- Carries the swivelling cutting head of a waterjet at the foot of its vertical ram.
- Origin: the swivel axis. The ram's face is 130 mm away; the ram is 160 mm wide and 20 mm thick, and M8 screws can come through it.
- The head's housing drops in from above: 110 mm spigot, 37 mm long, under a 134 mm flange with six M5 on a 122 mm circle. The seal at the spigot's lower end must stay reachable.
- A round cover, 160 mm outside, stands over the housing and needs a rim to close on.
- A splash guard hangs underneath on four M5, 142 mm circle.
- A side plate is screwed to each flank, 80 mm from the axis, with one M5 at 90 mm towards the ram.
- About 15 kg hangs on the axis, but the head leans out to one side: as it swivels, its centre of mass comes up to about 80 mm beyond the axis, seen from the ram. The jet pushes up with 57 N.
- Wet with abrasive mist; 30 a year.

The weight, about 147 N at up to 210 mm from the ram, tries to tip the plate with 31 N m. Three M8 screws through the ram enter the plate's end at mid-height. With 25 mm of thickness they have 12.5 mm of leverage about the lower edge, so they share 2.5 kN, or 0.8 kN each. That is small for M8. The housing's spigot passes right through and stands out 12 mm below, so its seal can be reached.

In plan the plate is a half circle of 80 mm radius that runs into a 160 mm wide rectangle. The radius matches the round cover, which closes on its rim. The flat flanks take the side plates' screws.

A 110 mm bore with a lead-in centres the housing and leaves a 25 mm ring for both screw circles.

Bore and seating face must be square, so the plate is milled from 6061 in two set-ups. The edge holes are tapped in a jig; then it is tumbled and anodised.

CAD program (build123d, mm):

```python
"""Head plate, drawn about the swivel axis with the ram towards +X; z is the height over the machine's floor."""

import math
from build123d import *

UP = (0, 0, 1)
DOWN = (0, 0, -1)
RIGHT = (1, 0, 0)
FORE = (0, -1, 0)
AFT = (0, 1, 0)
CUT = Mode.SUBTRACT
PITCH = {3: 0.5, 4: 0.7, 5: 0.8, 6: 1.0, 8: 1.25, 10: 1.5, 12: 1.75, 14: 2.0, 16: 2.0, 20: 2.5}
CLEARANCE = {3: 3.4, 4: 4.5, 5: 5.5, 6: 6.6, 8: 9, 10: 11, 12: 13.5}
COUNTERBORE = {3: 6, 4: 8, 5: 10, 6: 11, 8: 14}
COUNTERSINK = 2.24  # ISO 10642: head over thread
CLINCH_HOLE = 5.4  # self-clinching nut M4
LEAD_IN = 0.5
SKIN = 2


def facing(way, points):
    """A place at each point, with its z along way."""
    return [Location(Plane(origin=point, z_dir=way)) for point in points]


def spread(count, pitch, middle=0):
    return [middle + (k - (count - 1) / 2) * pitch for k in range(count)]


def circle_of(count, diameter, z, start=0, x=0):
    turns = [math.radians(start + 360 * k / count) for k in range(count)]
    return [(x + diameter / 2 * math.cos(a), diameter / 2 * math.sin(a), z) for a in turns]


def rounds(places, d, z0, z1, mode=Mode.ADD):
    """A cylinder from z0 to z1 along each place's z."""
    with Locations(*[place * Pos(0, 0, (z0 + z1) / 2) for place in places]):
        Cylinder(d / 2, abs(z1 - z0), mode=mode)


def holes(way, points, d, depth):
    rounds(facing(way, points), d, -depth, 0, CUT)


def seat(way, point, d, depth):
    """A bore with a lead-in at its mouth."""
    holes(way, [point], d, depth)
    with Locations(facing(way, [point])[0] * Pos(0, 0, -LEAD_IN / 2)):
        Cone(d / 2, d / 2 + LEAD_IN, LEAD_IN, mode=CUT)


def plane_z(z):
    return Plane.XY.offset(z)


class Bolts:
    """Like screws: each place is where a head bears, and grip is the thickness that it clamps."""

    def __init__(self, d, length, grip, places, kind="ISO4762"):
        self.d, self.length, self.grip, self.places, self.kind = d, length, grip, places, kind

    def at(self, *frames):
        return Bolts(self.d, self.length, self.grip, [f * p for f in frames for p in self.places], self.kind)

    def within(self, frame):
        return self.at(frame.inverse())

    def clear(self, sunk=0):
        rounds(self.places, CLEARANCE[self.d], -self.grip - 0.5, 0.5, CUT)
        if self.kind == "ISO10642":
            head = COUNTERSINK * self.d / 2
            with Locations(*self.places):
                Cone(0, head, head, align=(Align.CENTER, Align.CENTER, Align.MAX), mode=CUT)
        if sunk:
            rounds(self.places, COUNTERBORE[self.d], 0, sunk, CUT)

    def tap(self, through=0):
        """A blind thread with its core hole under it, or a thread through a wall so thick."""
        pitch = PITCH[self.d]
        end = self.grip + through + 0.5 if through else self.length + 2 * pitch
        rounds(self.places, self.d, -end, 0.5 - self.grip, CUT)
        if not through:
            rounds(self.places, self.d - pitch, -end - 2.5 * pitch, -end, CUT)

    def core(self, depth):
        """A clearance hole in a layer under the grip."""
        rounds(self.places, CLEARANCE[self.d], -self.grip - depth, -self.grip, CUT)

    def clinch(self):
        rounds(self.places, CLINCH_HOLE, -self.grip - SKIN - 0.5, 0.5 - self.grip, CUT)

    def clinch_nuts(self):
        return [place * Pos(0, 0, -self.grip - SKIN) * Rot(180, 0, 0) for place in self.places]

    def bought_tap(self):
        rounds(self.places, self.d, -self.length - 2, -self.grip, CUT)

    def threads(self, through=0):
        end = self.grip + through if through else self.length + 2
        return [thread(self.d, (p * Pos(0, 0, -self.grip)).position, (p * Pos(0, 0, -end)).position) for p in self.places]


def buttons(d, length, grip, places):
    return Bolts(d, length, grip, places, "ISO7380")


def thread(d, start, end, male=False, pitch=None):
    return {"male": male, "d": d, "pitch": pitch or PITCH[d], "from": [round(v, 3) for v in start], "to": [round(v, 3) for v in end]}


RAM_X = (130, 150)
RAM_HALF = 80
APRON_T = 3
APRON_TAIL_BOLTS = buttons(5, 12, APRON_T, facing(FORE, [(90, -RAM_HALF - APRON_T, 1192)]))
HEAD_PLATE_Z = (1180, 1205)
C_FACE = 1165
HEAD_PLATE_BOLTS = Bolts(8, 30, 11, facing(RIGHT, [(RAM_X[0] + 11, y, sum(HEAD_PLATE_Z) / 2) for y in spread(3, 28)]))
JOINT_D = 110
HOUSING_BOLTS = Bolts(5, 20, 10, facing(UP, circle_of(6, 122, 50, 30)))
LID_BOLTS = buttons(5, 12, SKIN, facing(DOWN, circle_of(4, 142, HEAD_PLATE_Z[0] - SKIN, 45)))


def both_faces(bolts):
    """The screws of a front face, and their like on the rear face."""
    rear = facing(AFT, [(p.position.X, -p.position.Y, p.position.Z) for p in bolts.places])
    return Bolts(bolts.d, bolts.length, bolts.grip, bolts.places + rear, bolts.kind)


low, top = HEAD_PLATE_Z
with BuildPart() as part:
    with BuildSketch(plane_z(low)):
        Circle(RAM_HALF)
        Rectangle(RAM_X[0], 2 * RAM_HALF, align=(Align.MIN, Align.CENTER))
    extrude(amount=top - low)
    seat(UP, (0, 0, top), JOINT_D, top - low)
    HOUSING_BOLTS.at(Pos(0, 0, C_FACE)).tap()
    LID_BOLTS.tap(top - low)
    HEAD_PLATE_BOLTS.tap()
    both_faces(APRON_TAIL_BOLTS).tap()

result = part.part
```
